Needed: 1,500 a year of the piece that joins a gearmotor's shaft to a wheel on a small indoor robot, carrying 0.12 N m at stall and a wheel load of 2.7 N that acts 28 mm from the gearbox. Taking the gearbox face as datum, the shaft is 3 mm in diameter, 2.5 mm over its flat and 10 mm long, with the flat starting 1 mm out; the motor's holder reaches 1.5 mm out, and the circuit board beside it has its underside 5 mm above the axle. The wheel's inner face must sit at 13.4 mm; its hub is 17.2 mm long, with a 6 mm bore that has two flats 5 mm apart, and a cap with an M3 shank, reaching 7 mm in from the hub's outer face, clamps it.

I start from 8 mm hexagon bar in 6061, because the hexagon needs no machining and gives a spanner grip while the cap is tightened. Its corners turn at 4.6 mm radius, so they stay 0.4 mm lower than the board's underside.

The hexagon is 11.6 mm long. It starts 0.3 mm clear of the motor's holder and ends as the shoulder for the wheel. A 3 mm bore, 9 mm deep, takes the 8.2 mm of shaft that reaches it. An M2.5 set screw, 4.2 mm from the end, bears on the shaft's flat; a 3 mm long screw finishes flush with the hexagon.

The spigot is 5.8 mm in diameter with flats 4.8 mm apart, which leaves 0.2 mm of play in the hub, and the flats carry the torque. It is 16 mm long, 1.2 mm shorter than the hub, so the cap clamps the wheel and not the spigot's end. The M3 thread is 8 mm deep for the 5.8 mm of shank that enters.

The model, in CadQuery:

```python
"""Wheel coupling, along z from its motor end, which lies 1.8 mm out from the gearbox face.

WHEEL_OUT and COUPLING_IN are measured from the robot's centre, 46 mm behind that face.
"""

import math

import cadquery as cq

LEAD_IN = 0.3
WHEEL_OUT = 68
CARRIER_HALF = 7.1
RETAINER_T = 1.5
WHEEL_HALF = CARRIER_HALF + RETAINER_T
COUPLING_IN, COUPLING_AF = 47.8, 8
COUPLING_HEX_L = WHEEL_OUT - WHEEL_HALF - COUPLING_IN
SPIGOT_D, SPIGOT_FLATS, SPIGOT_L, SPIGOT_EDGE = 5.8, 4.8, 16, 0.5
COUPLING_L = COUPLING_HEX_L + SPIGOT_L
COUPLING_BORE_L, COUPLING_TAP_L, SET_SCREW_AT = 9, 8, 4.2
SHAFT_D = 3

flats = (
    cq.Workplane("XY", origin=(0, 0, COUPLING_HEX_L))
    .pushPoints([(0, side * (SPIGOT_FLATS / 2 + 1)) for side in (-1, 1)])
    .rect(SPIGOT_D, 2)
    .extrude(SPIGOT_L)
)
set_screw = (
    cq.Workplane("XZ", origin=(0, 0, SET_SCREW_AT))
    .circle(2.5 / 2)
    .extrude(-COUPLING_AF / 2)
)
tap = (
    cq.Workplane("XY", origin=(0, 0, COUPLING_L))
    .circle(3 / 2)
    .extrude(-COUPLING_TAP_L)
)

coupling = (
    cq.Workplane("XY")
    .polygon(6, COUPLING_AF / math.cos(math.pi / 6))
    .extrude(COUPLING_HEX_L)
    .faces(">Z")
    .workplane()
    .circle(SPIGOT_D / 2)
    .extrude(SPIGOT_L)
    .faces(">Z")
    .edges()
    .chamfer(SPIGOT_EDGE)
    .cut(flats)
    .faces(">Z")
    .workplane()
    .hole(2.5)
    .faces("<Z")
    .workplane()
    .cskHole(SHAFT_D, SHAFT_D + 2 * LEAD_IN, 90, COUPLING_BORE_L)
    .cut(tap)
    .cut(set_screw)
)

result = coupling
```
